- Job: carries one end of the screw that lays the cable on a hand-cranked reel.
- Datum: the inner face of the reel's side plate, at the screw's axis.
- Side plate: 4 mm thick, with two countersunk M4 holes 15.5 mm above and below the axis. M4 × 12 screws come through from outside.
- Bearing: 686 (6 × 13 × 5 mm), with its open face 10 mm from the plate.
- Screw: a 6 mm journal that ends 4.25 mm from the plate. Its shoulder stops 0.25 mm short of the bearing.
- Load: the cable's 490 N pull, bent 30° at the guide, gives about 250 N across the axis. Speed is a few turns a second at most.
- Environment: outdoors, splashed with dirty water.
- Number: 600 a year, two in each reel.

The bearing needs a true bore and a flat foot, so I mill the block from 6061-T6 bar. At 600 a year no casting tool pays.

It measures 44 × 20 × 10 mm. The 10 mm thickness puts the bearing's open face where the screw expects it. It also gives the M4 × 12 screws 8 mm of thread after the 4 mm plate.

The seat is 12.99 mm across and 5 mm deep, a light press for the 13 mm ring, with a 0.4 mm lead-in. Behind it the bore drops to 10 mm. That leaves a 1.5 mm shoulder for the outer ring and lets the 6 mm journal pass freely.

The load presses the seat with 250 / (13 × 5) = 3.8 MPa, which is little for aluminium. At 20 mm width, 3.5 mm of wall remains beside the bearing.

The model, in build123d:

```python
"""Wind block."""

from build123d import *

BEARINGS = {"686": (6, 13, 5), "688": (8, 16, 5), "698": (8, 19, 6), "6800": (10, 19, 5), "6801": (12, 21, 5), "6804": (20, 32, 7), "6901": (12, 24, 6), "6902": (15, 28, 7)}
LEAD_IN = 0.4
SNUG = 0.01
SIDES = (1, -1)
PZ = (0, 0, 1)
NZ = (0, 0, -1)
WIND_BLOCK = (20, 44, 10)
WIND_BLOCK_HOLES = 31


def half_section(points):
    """The face through (r, z) points; a third number chamfers that corner."""
    outline = []
    for k, p in enumerate(points):
        here = Vector(p[0], 0, p[1])
        if len(p) == 2:
            outline.append(here)
        else:
            outline += [here + (Vector(q[0], 0, q[1]) - here).normalized() * p[2] for q in (points[k - 1], points[(k + 1) % len(points)])]
    return Face(Wire.make_polygon(outline))


def bored(spots, into, *profile):
    """A stepped hole at each spot: profile is (diameter, depth) from the mouth inward."""
    tool = Solid.revolve(half_section([(0, profile[0][1]), *((d / 2, z) for d, z in profile), (0, profile[-1][1])]), 360, Axis.Z)
    add([Plane(p, z_dir=into).location * tool for p in spots], mode=Mode.SUBTRACT)


def holes(spots, into, d, depth):
    bored(spots, into, (d, 0), (d, depth))


def seat(spots, into, d, depth, *beyond):
    """A fitted bore with its lead-in."""
    bored(spots, into, (d + 2 * LEAD_IN, 0), (d, LEAD_IN), (d, depth), *beyond)


def bearing_seat(size):
    """Its bore and depth."""
    return round(BEARINGS[size][1] - SNUG, 2), BEARINGS[size][2]


def block(x0, x1, y0, y1, z0, z1, mode=Mode.ADD):
    with Locations(((x0 + x1) / 2, (y0 + y1) / 2, (z0 + z1) / 2)):
        Box(abs(x1 - x0), abs(y1 - y0), abs(z1 - z0), mode=mode)


d, w = bearing_seat("686")
with BuildPart() as p:
    block(-WIND_BLOCK[1] / 2, WIND_BLOCK[1] / 2, -WIND_BLOCK[0] / 2, WIND_BLOCK[0] / 2, 0, WIND_BLOCK[2])
    seat([(0, 0, WIND_BLOCK[2])], NZ, d, w, (10, w), (10, WIND_BLOCK[2]))
    holes([(s * WIND_BLOCK_HOLES / 2, 0, 0) for s in SIDES], PZ, 4, WIND_BLOCK[2])

result = p.part
```
